Pressing the roof of a toy quadcopter's canopy must work a tactile switch on a rubber-mounted board far below, by a button that 50,000 users a year cannot lose or jam. Measured from the deck's top face on the button's own axis, the canopy has a 9 mm hole at about 15 mm height, with its underside leaving 13.8 mm below it; a round guide on the deck, 6 mm high and 6 mm across at its top, has a cross-shaped way 4.1 mm wide with 1.5 mm arms; and the switch's top lies at −5.7 mm, closing after 0.25 mm at 1.6 N. A user may press with 5 N, and moulding scatter must never hold the switch down.

The switch lies 21 mm under the roof, so the button is a cap on a long stem, moulded in ABS in one piece. The stem is a cross, 4 mm wide with 1.4 mm ribs. It cools evenly where a solid rod would sink, and it cannot turn in its guide.

A flange of 10.2 mm under the 8.6 mm cap cannot pass the canopy's hole. Its top lies at 13.4 mm, so the button can rise 0.4 mm, and that float absorbs the scatter in height.

A hard press should not all go into a 1.6 N switch. A shoulder 5.2 mm wide therefore lands on the guide after 0.7 mm, when the switch has closed at 0.25 mm and the board's rubber mounts have given the last 0.45 mm. The stand-by sign is sunk 0.25 mm into the top, so there is no print to wear off.

The shoulder must not land too soon. Six heights decide when it does: those of the deck, the board's supports, the mounts, the board, the switch and the stem. At ±0.1 mm each they scatter by 0.1 × √6 = ±0.25 mm. A drop of 0.4 mm would have only 0.15 mm to spare, and some buttons would stop before the switch closes. The drop of 0.7 mm has 0.45 mm to spare. Until the shoulder lands, the switch takes the press, perhaps all 5 N of it. Such switches commonly stand some 30 N, so 5 N should do no harm; the switch's data sheet must confirm it.

The cap's skirt limits the shoulder's width. At 5.8 mm the shoulder would come within 0.2 mm of the skirt, and the mould's steel between them would be that thin and 1.6 mm high. At 5.2 mm it leaves 0.5 mm of steel, and still lands on nearly 0.5 mm of the guide at each end.

The part in CadQuery (millimetres):

```python
"""Power button."""

import math
import cadquery as cq

WALL = 1.1
DECK_Z = 55
BUTTON_D = 8.6
BUTTON_TOP = 15.5
BUTTON_FLANGE_D = 10.2
BUTTON_FLANGE_Z = 12.5
STEM_HALF = 2
STEM_RIB = 1.4
STEM_GUIDE_H = 6
STEM_SHOULDER_HALF, BUTTON_DROP = 2.6, 0.7  # the shoulder lands on the guide after the switch has closed, whatever the scatter
BOARD_Z, BOARD_T = 44, 1
BOARD_TOP = BOARD_Z + BOARD_T
SWITCH_H = 4.3


def both_sides(half):
    """A closed outline from its +x half."""
    return [*half, *((-x, y) for x, y in reversed(half))]


def slab(width, depth, z0, z1, draft):
    """A rib or pocket, full size at z0 and narrowing toward z1."""
    inset = abs(z1 - z0) * math.tan(math.radians(draft))
    return (
        cq.Workplane("XY", origin=(0, 0, z0))
        .rect(width, depth)
        .workplane(offset=z1 - z0)
        .rect(width - 2 * inset, depth - 2 * inset)
        .loft(ruled=True)
    )


def cross(inset=0.0):
    a, b = STEM_HALF - inset, STEM_RIB / 2 - inset
    return both_sides([(b, -a), (b, -b), (a, -b), (a, b), (b, b), (b, a)])


def stem(z0, z1):
    """The power button's stem, a cross in section, from z0 to z1."""
    inset = abs(z1 - z0) * math.tan(math.radians(0.5))
    return (
        cq.Workplane("XY", origin=(0, 0, z0))
        .polyline(cross()).close()
        .workplane(offset=z1 - z0)
        .polyline(cross(inset)).close()
        .loft(ruled=True)
    )


cap = (
    cq.Workplane("XZ")
    .polyline([
        (0, BUTTON_TOP - 1.4),
        (BUTTON_D / 2 - WALL - 0.1, BUTTON_TOP - 1.4),
        (BUTTON_D / 2 - WALL, BUTTON_FLANGE_Z),
        (BUTTON_FLANGE_D / 2, BUTTON_FLANGE_Z),
        (BUTTON_FLANGE_D / 2 - 0.03, BUTTON_FLANGE_Z + 0.9),
        (BUTTON_D / 2, BUTTON_FLANGE_Z + 0.9),
        (BUTTON_D / 2 - 0.03, BUTTON_TOP - 0.3),
        (BUTTON_D / 2 - 0.3, BUTTON_TOP),
        (0, BUTTON_TOP),
    ])
    .close()
    .revolve(360, (0, 0, 0), (0, 1, 0))
)

top = cq.Workplane("XY", origin=(0, 0, BUTTON_TOP))
ring = (
    top.circle(2.9).circle(2.2).extrude(-0.25)
    .cut(top.center(0, -2).rect(2.6, 4).extrude(-0.25, combine=False))
)
bar = top.center(0, -1.3).slot2D(4, 0.7, 90).extrude(-0.25, combine=False)

button = (
    cap
    .union(stem(BUTTON_TOP - 1.4, BOARD_TOP + SWITCH_H - DECK_Z))
    .union(slab(2 * STEM_SHOULDER_HALF, 1.1, BUTTON_TOP - 1.4, STEM_GUIDE_H + BUTTON_DROP, 0.6))
    .cut(ring)
    .cut(bar)
)

result = button
```
